- Carries a washable cloth bonnet on the turning wheel of a window robot. Users pull it off by hand, without tools.
- Datum: wheel axis; heights from the glass.
- Bonnet: 4 mm pile, 144 mm across and 15 mm high when fitted, with an elastic hem. It must turn with the ring.
- Wheel rim: radius 50.8 mm, lower edge at 7 mm, unbroken. A foam gasket, 3 mm wide and 1.5 mm thick, must seal against it at 1 mm, as the inside is under 4,000 Pa of suction.
- Wheel spokes: ten, 1.3 mm thick, lower edges at 7.8 mm.
- Wheel web: upper face at 14.6 mm, with ten slots, 10 mm wide, from radius 40 to 43.2 mm, midway between spokes.
- Torque up to 2.4 N m, both ways.
- Wet, with household cleaner. 60,000 a year.

Torque, sealing and snapping on each get their own feature, so none disturbs another. The ring is moulded in ABS.

A rounded outer roll, 136 mm across, brings the 4 mm cloth to 144 mm. Thirty 1 mm studs sink into the cloth's back and take it round.

The gasket lies on an unbroken ledge at 6 mm. Inside it stands a crown with ten notches for the spokes. At 2.4 N m and a radius of about 47 mm they share 51 N, some 5 N each. The notch floors lie at 7.8 mm, so the spokes rest there and the gasket stays at 1 mm, however hard the ring is pushed on.

Five clips, 8 mm wide, reach through the wheel's slots. Their 0.5 mm barbs are ramped both ways, so a pull releases them. They stand inside the sealed room, and blades in the mould rise beside them to form the barbs. That saves slides and leaves the ledge whole.

CAD program (CadQuery, mm):

```python
"""Cloth ring."""

import math
import cadquery as cq

PAD_D = 144
DRAFT = 0.7
CLOTH_T = 4
PAD_H = 15
WHEEL_R = 50.8
WHEEL_TOP = 14.6
HUB_Z = 7.8
SPOKES = 10
SPOKE_T = 1.3
RING_FLOOR, RING_GAP, RING_WALL, RING_RIBS, CROWN_R, CROWN_T, STUDS = 6, 0.2, 1.8, 15, 46, 1.6, 30
CLIPS, CLIP_R, CLIP_W, CLIP_T, CLIP_BARB = 5, 40, 8, 1.3, 0.5


def lean(height, angle=DRAFT):
    return abs(height) * math.tan(math.radians(angle))


RING_R, RING_TOP, ROLL_R = WHEEL_R + RING_GAP, PAD_H - CLOTH_T, PAD_D / 2 - PAD_H / 2
CLIP_ANGLES = [360 * k / CLIPS + 180 / SPOKES for k in range(CLIPS)]

r, floor, round_, crown = RING_R, RING_FLOOR, PAD_H / 2 - CLOTH_T, RING_TOP + 0.5
ring = (
    cq.Workplane("XZ")
    .polyline([
        (ROLL_R, RING_TOP), (ROLL_R - 0.1, floor), (r + RING_WALL + 0.1, floor), (r + RING_WALL, PAD_H),
        (r + 0.7, PAD_H), (r + 0.1, PAD_H - 1), (r, floor), (CROWN_R + CROWN_T + 0.1, floor),
        (CROWN_R + CROWN_T, crown), (CROWN_R + 0.1, crown), (CROWN_R, CLOTH_T), (ROLL_R, CLOTH_T),
    ])
    .threePointArc((ROLL_R + round_, PAD_H / 2), (ROLL_R, RING_TOP))
    .close()
    .revolve(360, (0, 0, 0), (0, 1, 0))
)

root, tip = floor - 0.5, RING_TOP - 0.1
more = 2 * lean(tip - root)
ribs = (
    cq.Workplane("XY", origin=(0, 0, root))
    .polarArray((r + ROLL_R) / 2 + 0.7, 0, 360, RING_RIBS)
    .rect(ROLL_R - r - 0.4 + more, 1.2 + more)
    .extrude(tip - root, taper=DRAFT)
)
ring = ring.union(ribs)

# The crown's notches take the wheel's spokes: they carry the torque, and their floors set the gasket's squeeze
side = [(SPOKE_T / 2 + 0.12, HUB_Z), (SPOKE_T / 2 + 0.17, crown - 1.2), (SPOKE_T / 2 + 1.5, crown + 0.1)]
notch = (
    cq.Workplane("YZ", origin=(CROWN_R - 1, 0, 0))
    .polyline(side + [(-y, z) for y, z in side[::-1]])
    .close()
    .extrude(CROWN_T + 2)
)
for k in range(SPOKES):
    ring = ring.cut(notch.rotate((0, 0, 0), (0, 0, 1), 360 * k / SPOKES))

# Five clips stand on tongues inside the suction room; their barbs are ramped both ways, as the ring is pulled off to wash the cloth
x, tip, foot, top = CLIP_R + 0.15, CLIP_R - CLIP_BARB, CLOTH_T + 0.8, WHEEL_TOP + 2.6
outline = [
    (CROWN_R + 0.8, foot), (CROWN_R + 0.8, foot + 1.6), (x + CLIP_T + 0.15, foot + 1.6), (x + CLIP_T, top),
    (x + 0.3, top), (tip, WHEEL_TOP + 0.8), (tip, WHEEL_TOP + 0.35), (x, WHEEL_TOP), (x + 0.1, foot),
]
clip = (
    cq.Workplane("XZ")
    .polyline(outline)
    .close()
    .extrude(CLIP_W / 2, both=True)
    .edges(cq.selectors.NearestToPointSelector((x + CLIP_T + 0.15, 0, foot + 1.6)))
    .fillet(0.6)
)
for a in CLIP_ANGLES:
    ring = ring.union(clip.rotate((0, 0, 0), (0, 0, 1), a))

# Studs sink into the cloth's back and take it round
stud = cq.Solid.makeCone(0.5 + lean(1, 20), 0.5, 1, cq.Vector(0, 0, CLOTH_T), cq.Vector(0, 0, -1))
studs = (
    cq.Workplane("XY")
    .polarArray((r + ROLL_R) / 2, 0, 360, STUDS)
    .eachpoint(lambda loc: stud.moved(loc))
)
ring = ring.union(studs)

result = ring
```
